This axle stands still and carries the front idler wheel of a rubber track. It fits between two fork cheeks whose inner faces are 38 mm each side of the wheel's middle; each cheek is 6 mm thick and has an 11 mm hole on the axis. Two 6204 bearings, 20 mm bore and 14 mm wide, sit in the wheel's hub from 21.5 to 35.5 mm each side of the middle. A 2 mm ring of 20 mm bore lies outside each. When the mower reverses at full torque, the taut track pulls the wheel back with up to 4.7 kN. Mud and water surround it, and dealers must be able to change the bearings. Yearly quantity: 400.

The inner rings don't turn, so they may slide on by hand: the journals are 19.99 mm. Between them the axle is 25 mm thick and 42.8 mm long. These shoulders locate the bearings, with 0.2 mm of play, so that the rings aren't squeezed.

The total length of 76 mm fills the fork. Each end is tapped M10, with a hole 30 mm deep before the drill's point, and a screw through each cheek clamps the axle fast. The two holes leave about 11 mm of solid steel between them.

Each bearing passes on 2.35 kN, 12.5 mm from the cheek's middle. That is 29 N m on a bored 20 mm journal, or 40 MPa. C45 bright bar takes this with room for shocks. Both ends are turned alike from bar. The axle is zinc-plated with its journals masked, because 8 µm of zinc a side would use up their 0.01 mm of play. The bare journals must be greased whenever bearings go on, or rust will lock the inner rings to them.

The part in OpenSCAD (millimetres):

```openscad
// Idler axle.

$fn = 96;

AXLE_PLAY = 0.01;  // off a dead axle
SHOULDER_PLAY = 0.2;  // off the length between its shoulders
LEAD = 0.5;  // lead-in chamfers
PITCH = 1.5;  // M10
B6204 = [20, 28.6, 47, 14];
IDLER_HUB_L = 71;
AXLE_D = 25;
AXLE_TAP = 30;
FORK_W = 76;
eps = 0.01;


// A blind tapped hole up from z = 0, from its mouth to the drill's point.
module tapped_hole(d, depth) {
    core = d - PITCH;
    thread = depth - 3 * PITCH;
    rotate_extrude()
        polygon([
            [0, -eps],
            [d / 2, -eps],
            [d / 2, thread],
            [core / 2, thread],
            [core / 2, depth],
            [0, depth + 0.3 * core]
        ]);
}


// A dead axle with a shoulder for each bearing and a tapped hole in each end. The inner rings stand still, and slide on.
module axle(length, between, journal, body, screw, depth) {
    end = length / 2;
    step = (between - SHOULDER_PLAY) / 2;
    seat = journal - AXLE_PLAY;
    difference() {
        rotate_extrude()
            polygon([
                [0, -end],
                [seat / 2 - LEAD, -end],
                [seat / 2, -end + LEAD],
                [seat / 2, -step],
                [body / 2, -step],
                [body / 2, step],
                [seat / 2, step],
                [seat / 2, end - LEAD],
                [seat / 2 - LEAD, end],
                [0, end]
            ]);
        for (m = [0, 1])
            mirror([0, 0, m])
                translate([0, 0, -end])
                    tapped_hole(screw, depth);
    }
}


axle(FORK_W, IDLER_HUB_L - 2 * B6204[3], B6204[0], AXLE_D, 10, AXLE_TAP);
```
